A gear wheel is clamped onto the end of its shaft by one central screw. This piece passes the screw's force to the wheel. Depths are from the wheel's outer face.

- Screw: M6 × 16 mm, head 10 mm across, tightened to 8 kN. The shaft is tapped 12 mm deep.
- The shaft ends 1 mm below the wheel's face.
- The wheel's bore is 16 mm with a 0.5 mm chamfer, and its flat hub face is 28 mm across.
- A keyway in the wheel reaches 10.3 mm from the axis. The key ends 0.1 mm below the face and must not creep out.
- The gear's teeth try to tilt the wheel with 7.2 Nm at peak load.
- It turns in warm oil; 5,000 a year.

The force enters under a 10 mm head and leaves through a ring outside the 17 mm mouth of the bore, so the washer works as a bent plate. At 5 mm thick it sees about 200 MPa in bending, and a similar pressure under the head. That is too near the yield of mild steel, so I turn it from tempered 42CrMo4 bar.

The outside is 24 mm. That covers the keyway, which reaches 20.6 mm across, and shuts the key in, yet stays on the 28 mm hub face. With this contact ring the 8 kN resists a tilt of about 8,000 × 4.5 mm = 36 Nm before one edge lifts, five times what the teeth produce.

The hole is 6.6 mm. Through 5 mm of washer and the 1 mm gap, the screw still has 10 mm of thread in the shaft. The edges are chamfered 0.3 mm.

CAD program (FreeCAD, mm):

```python
"""End washer."""

import FreeCAD as App
import Part
from FreeCAD import Vector

CLEARANCE = {3: 3.4, 4: 4.5, 5: 5.5, 6: 6.6, 8: 9, 10: 11}
END_SCREW = 6
END_WASHER_D = 24
END_WASHER_T = 5


def ring(bore, outside, high, edge=0):
    body = Part.makeCylinder(outside / 2, high)
    body = body.cut(Part.makeCylinder(bore / 2, high))
    if edge:
        circles = [e for e in body.Edges if isinstance(e.Curve, Part.Circle)]
        body = body.makeChamfer(edge, circles)
    return body


END_WASHER = (CLEARANCE[END_SCREW], END_WASHER_D, END_WASHER_T)

result = ring(*END_WASHER, 0.3)
Part.show(result)
```
